The lifting platform of a warehouse robot is guided by a removable flat plate, which needs four supports on the welded chassis. Take the robot's centre on the floor as datum. The plate's underside must lie 211.27 high, and it is fixed from above at x = -108 and 36, each 106 to left and right. What is there to build on is the top edge of two upright webs, 204.92 high and 115.2 to 120 out. The webs also hold bearing seats of 48 mm diameter, centred 175 high at x = -50 and 144, which must stay true. Cranks turn beyond 133 out. Each support takes up to 0.5 kN sideways, when the platform's turntable starts or the robot brakes. Volume is 1,600 a year.

The height between web and plate is 6.35 mm, which is a stock gauge. So the support is a small block of S235 plate, 22 x 28, laser-cut, laid on the web's top edge and welded there.

It reaches from 98 to 126 out. The fixing point, an M6 thread, lies 9.2 inside the web's face, so a screw can run out below without meeting the web. The full 6.35 is threaded, a little over one diameter. The outer end stays 7 short of the cranks.

At 22 wide, the weld's nearest end is still 31 mm from the edge of a bearing seat.

Welding moves small pieces about, so the laser leaves the hole out, and the threads are drilled 5 mm and tapped afterwards, all four through one jig. That sets the hole pattern by the jig and not by the welds.

The part in build123d (millimetres):

```python
"""Guide shelf. Lies on a web's top edge, and carries the guide plate.

The origin is on the thread's axis, at the height of the web's top edge; +y points outward from the robot's middle.
"""

from build123d import *

FLOOR_T = 6.35
SHELF_W = 22
SHELF_Y = (-8, 20)


def window(x0, x1, y0, y1, radius=0, mode=Mode.SUBTRACT):
    """A rectangle between its edges, in the open sketch."""
    with Locations(((x0 + x1) / 2, (y0 + y1) / 2)):
        if radius:
            RectangleRounded(abs(x1 - x0), abs(y1 - y0), radius, mode=mode)
        else:
            Rectangle(abs(x1 - x0), abs(y1 - y0), mode=mode)


def circles(points, diameter, mode=Mode.SUBTRACT):
    with Locations(*points):
        Circle(diameter / 2, mode=mode)


with BuildPart() as p:
    with BuildSketch():
        window(-SHELF_W / 2, SHELF_W / 2, *SHELF_Y, 2, Mode.ADD)
        circles([(0, 0)], 6)
    extrude(amount=FLOOR_T)

result = p.part
```
